Each of 4,000 servo motors a year needs a rating plate that a fitter can still read after years of warmth, oil mist and wiping. It goes on the side of a painted aluminium housing, on a flat strip 32.6 mm wide and 140 mm long between two bands of cooling grooves. It carries no load, but its edges must not lift.

A rating plate that carries no load needs no screws. Self-adhesive PET film, 0.2 mm thick, stands oil and warmth and can be printed for each motor. It is cut on a steel-rule die, a cheap tool.

The strip sets the height: at 29 mm the label keeps 1.8 mm from the rounded groove edges on both sides, so all of it lies on flat paint. It is 51 mm long, along the motor. The corners have a radius of 1 mm, because a sharp corner is where a film starts to peel.

The part in FreeCAD (millimetres):

```python
"""Label."""

import FreeCAD as App
import Part
from FreeCAD import Vector

LABEL_L = 51
LABEL_H = 29
LABEL_T = 0.2

label = Part.makeBox(LABEL_L, LABEL_H, LABEL_T, Vector(-LABEL_L / 2, -LABEL_H / 2, 0))
corners = [
    e
    for e in label.Edges
    if abs(e.Vertexes[0].X - e.Vertexes[1].X) < 1e-6
    and abs(e.Vertexes[0].Y - e.Vertexes[1].Y) < 1e-6
]
label = label.makeFillet(1, corners)

result = label
Part.show(result)
```
